- Flap over a floor intake of a pool robot. The flow opens it upward; it must fall shut when the pump stops and keep the dirt in.
- Datum: middle of the hinge axis; x across the intake, z up, in mm.
- The intake's throat has its upper face at z -1. Its outer walls stand at x 2.6 and x 23, and it is 230.4 long.
- End walls: inner faces at y ±122.5, outer at ±125.5, each with a notch 4.3 wide, open at the top until the filter holder closes it.
- From z 2.5 up the filter holder's own end walls stand over them: inner faces at y ±122.25, closing to ±122 at z 23. The open flap swings between these.
- Behind the hinge there is 10 of room.
- It must stop at about 70° open, so that it can fall back.
- Flow: up to 8 m³/h upward; draining water runs the other way.
- 40,000 a year, in pool water.

The door must sink, if only just. ABS is a little denser than water, so the flap weighs under 1 g there and closes slowly; draining water pushes it shut. Polypropylene would float and stay open.

The flap is 24 mm wide and passes the throat's far wall by 1 mm. At 243.4 mm long it laps the throat's ends and leaves 0.8 mm to each end wall. A thickness of 2 mm keeps it light for the flow to lift.

The flap's upper edge has a chamfer of 1 mm at 45° at both ends, which keeps it from catching on the filter holder. The door can drift 0.8 mm sideways, but the holder's end walls leave it only 0.55 mm, so with a square edge a drifted flap would hook 0.25 mm under them and open less than 4°. On the chamfer the rising flap slides back toward the middle, where it has 0.3 mm on each side when fully open.

A Ø4 pin is moulded along its edge and drops into the notches from above, with no separate hinge.

Two tails, 12 mm wide, stand off behind the pin. When the door reaches 70° they meet the throat's wall and stop it before it can tip over.

The model, in CadQuery:

```python
"""Intake door. The origin is on the hinge; the flap points to +X, and the tails meet the throat's wall when it is open."""

import cadquery as cq

PLAY = 0.3
RIB = 2.2
FILTER_Y = 125
INTAKE = (16, 226)
DOOR_X = -12.8
DOOR_PIN = 4
DOOR_WIDTH = 24
DOOR_THICK = 2
DOOR_LEAD_IN = 1  # chamfer that guides a drifted flap in between the holder's end walls
DOOR_SWING = 70


def flank(y):
    """A workplane across the robot's side: draw in (x, z); a negative amount extrudes toward +Y."""
    return cq.Workplane("XZ", origin=(0, y, 0))


THROAT_X = -DOOR_X - INTAKE[0] / 2 - RIB - 0.1  # from the hinge to the throat's wall
DOOR_TAIL = [(-1, 0), (-1, -7), (THROAT_X, -7), (THROAT_X, -3), (1, 0)]  # as it stands with the door open

length = FILTER_Y - 3 - PLAY
door = (
    cq.Workplane("XY")
    .box(DOOR_WIDTH, 2 * length, DOOR_THICK, centered=(False, True, True))
    .faces(">Z")
    .edges("|X")
    .chamfer(DOOR_LEAD_IN)  # upper edge at both ends
)
door = door.union(flank(0).circle(DOOR_PIN / 2).extrude(FILTER_Y, both=True))
for y in (-FILTER_Y / 2, FILTER_Y / 2):
    tail = flank(y).polyline(DOOR_TAIL).close().extrude(6, both=True)
    door = door.union(tail.rotate((0, 0, 0), (0, 1, 0), DOOR_SWING))

result = door
```
